Background: a robot's track drive has a bearing housing that gets hot in a fire, and a reducer behind it that must stay cool. They are kept 10 mm apart, and four of these parts bridge the gap in each of the two drives. We need 320 a year.

- An M10 screw runs through each one and clamps reducer to housing with 18 kN.
- The four screws stand on a 102 mm circle.
- Both neighbours have counterbores 3 deep, 16 wide in the housing and 16.1 in the reducer. Beyond them the screw's hole is tapped M10 in the housing and 11 wide in the reducer.
- The drive's 400 N m peak torque must pass through these four, not through the screws.
- A brittle insulating ring with 16.4 holes fills the gap and can't bear load.
- As little heat as possible should cross.

Clamp and torque both go through this one piece, so it's a plain thick sleeve, 16 long: the 10 gap plus 3 in each counterbore. Outside it is 15.9, to slip into both seats, and the 10.5 bore clears the screw.

Torque loads each with 400 / (4 x 0.051) = 1960 N. Over 112 mm² of section that is 18 MPa in shear, and about 46 MPa on the walls of the shallow seats. Across the 10 gap it also bends the sleeve, with 1960 x 5 / 320 mm³ = 31 MPa. The clamp is the harder case: 18 kN on the chamfered end faces gives about 185 MPa, and 203 MPa at the reducer, where the 11 hole leaves 89 mm² to stand on. That is just under the yield of stainless 304 when cold, and leaves nothing for the bending.

Plain 304 is the obvious stainless, and conducts only about a third as much heat as carbon steel. But it would fail in the fire: the clamp puts 161 MPa on even the full section, and 304 is sure of only about 157 MPa at 100 °C and 110 MPa at 300 °C. The sleeve would yield and the screws would lose their clamp. So I chose age-hardened A286 stainless, which conducts no more than 304 and still holds over 500 MPa at 500 °C. That is more than twice the 203 MPa of clamp and the 31 MPa of bending together. All four together pass roughly 0.7 W/K. The sleeve is turned from bar that is already aged, with 0.3 chamfers to lead it in.

The part in CadQuery (millimetres):

```python
"""Dowel sleeve."""

import cadquery as cq

HOUSING_IN = -62
DOWEL_D, DOWEL_BORE, DOWEL_SINK = 16, 10.5, 3  # sleeves of age-hardened A286 stainless through the thermal ring
RING_T = 10
REDUCER_FACE = HOUSING_IN - RING_T


def make_dowel_sleeve():
    """Stands in housing and reducer: it takes the screw's clamp metal on metal, and the drive's torque in shear.
    It is drawn in its place in the drive: z runs along the screw, from reducer to housing, and the housing's inner end lies at -62."""
    low, high, d = REDUCER_FACE - DOWEL_SINK, HOUSING_IN + DOWEL_SINK, DOWEL_D - 0.1
    return (
        cq.Workplane("XY", origin=(0, 0, low))
        .circle(d / 2)
        .extrude(high - low)
        .edges("%CIRCLE")
        .chamfer(0.3)
        .faces(">Z")
        .workplane()
        .hole(DOWEL_BORE)
    )


result = make_dowel_sleeve()
```
